- Backs up a thin cabinet front where a push handle is screwed on, and carries the push to the cabinet's corners.
- Datum: the cabinet's middle, at the height of the handle's screws.
- Two M6 screws pass through from inside, at 222 mm left and 62 mm right.
- The front is 1 mm 304 sheet; the part lies flat behind it.
- Inside width between the side walls: 498 mm.
- The deck's underside is 48 mm above the screws.
- A gauge body, 62 mm in diameter, comes through the front 152 mm to the right and 41 mm below.
- A vessel stands 49 mm behind the sheet.
- A rubber seal on the edge of the deck's round hole comes within 35 mm of the sheet, and hangs down to 42 mm above the screws.
- Load: 150 N on the handle, shared by both screws.
- Dry, warm cabinet. 600 a year.

A 1 mm front would dish under 75 N at each screw. I put an angle of 3 mm 304 behind it, 492 mm long, so it ends 3 mm short of each side wall. Being the same steel as the sheet, it can be spot-welded on without marking the front with screws.

The lip matters most. A flat strip 54 × 3 mm would bend about 8.5 mm between the corners. With a 25 mm lip turned back along the top, the same push moves it about 0.1 mm, and 24 mm stay free to the vessel, 10 mm to the deck's seal.

The upright leg reaches only 9 mm below the screws, because the gauge body begins at 10. Above them it rises 45 mm, just under the deck. Two 7 mm holes pass the M6 screws. Laser and one bend make it.

CAD program (OpenSCAD, mm):

```openscad
// Stiffener. Spot-welded behind the push handle; it takes the push to the cabinet's corners. Its front lies on y = 0. Heights (z) are from the floor: the handle's screws, the brief's datum, lie at z = 806.

$fn = 96;
eps = 0.01;

CAB_W = 500;
SHEET = 1;
// behind the push handle
STIFFENER_T = 3;
STIFFENER_Z = [797, 851];
STIFFENER_LIP = 25;
HANDLE_X = -80;
HANDLE_Z = 806;
HANDLE_SPAN = 238;
END_SCREW = 23;
WALL_X = CAB_W / 2 - SHEET;

HANDLE_SCREWS = [for (s = [-1, 1]) HANDLE_X + s * (HANDLE_SPAN / 2 + END_SCREW)];

t = STIFFENER_T;
low = STIFFENER_Z[0];
top = STIFFENER_Z[1];
length = 2 * WALL_X - 6;

function arc(centre, r, from, to, steps = $fn / 4) =
    [for (i = [0 : steps])
        let (a = from + (to - from) * i / steps)
        centre + r * [cos(a), sin(a)]];

// A right-angled section with an inner radius of t, its web upright and its lip at the top.
module folded(low, top, lip, t) {
    bend = [2 * t, top - 2 * t];
    polygon(concat(
        [[0, low]],
        arc(bend, 2 * t, 180, 90),
        [[lip, top], [lip, top - t]],
        arc(bend, t, 90, 180),
        [[t, low]]
    ));
}

// A piece's z points to the front, its y up.
module facing(x, y, z) {
    translate([x, y, z]) rotate([90, 0, 0]) children();
}

difference() {
    rotate([90, 0, 90])
        linear_extrude(length, center = true)
            folded(low, top, STIFFENER_LIP, t);
    for (x = HANDLE_SCREWS)
        facing(x, t + eps, HANDLE_Z)
            cylinder(d = 7, h = t + 2 * eps);
}
```
